Design the hand screw that locks a height gauge's slider to its upright. Distances run outwards along the screw's axis from the back of the bronze strip that it presses.

- The slider's wall, of 420 stainless tapped M5 x 0.8, lies from 1 to 8 mm.
- A plastic housing reaches out to 11 mm, with a slot 6.5 mm wide for the screw. The turning hand must not rub on it.
- Fingers give about 0.3 N·m.
- The lock must hold 30 N along the upright. Friction is about 0.15 on each of two faces.
- The strip must not be cut by the tip.
- Used many times a day with oily hands; 2,000 a year.

Holding 30 N with two faces at 0.15 takes 100 N of pressure. An M5 thread turned with 0.3 N·m gives about 0.3 / (0.2 x 0.005) = 300 N, so it holds 90 N and fingers are enough.

The shank is 15 mm long. The housing ends at 11 mm, so the knob stays 4 mm clear of it when locked. The thread fills all 7 mm of the wall.

The knob is 17 mm across and 7 mm high, with a knurled rim for oily fingers. At that size the torque takes about 35 N at the rim. Its edges have 0.8 mm chamfers. The tip is flat with a 0.5 mm chamfer, which starts the thread and keeps a sharp edge off the strip.

I turn it in one piece from 303 stainless, which cuts freely and doesn't rust in the hand. It can gall in the slider's stainless thread, so the thread is greased when the screw goes in.

The model, in OpenSCAD:

```openscad
// Lock screw.

$fn = 96;

KNOB_D = 17;
KNOB_H = 7;
KNOB_EDGE = 0.8;
THUMB_D = 5;
THUMB_EDGE = 0.5;
LOCK_L = 15;
length = LOCK_L;

module screw() {
    rotate_extrude()
        polygon([
            [0, 0],
            [THUMB_D / 2 - THUMB_EDGE, 0],
            [THUMB_D / 2, THUMB_EDGE],
            [THUMB_D / 2, length],
            // the knurl is drawn plain
            [KNOB_D / 2 - KNOB_EDGE, length],
            [KNOB_D / 2, length + KNOB_EDGE],
            [KNOB_D / 2, length + KNOB_H - KNOB_EDGE],
            [KNOB_D / 2 - KNOB_EDGE, length + KNOB_H],
            [0, length + KNOB_H]
        ]);
}

screw();
```
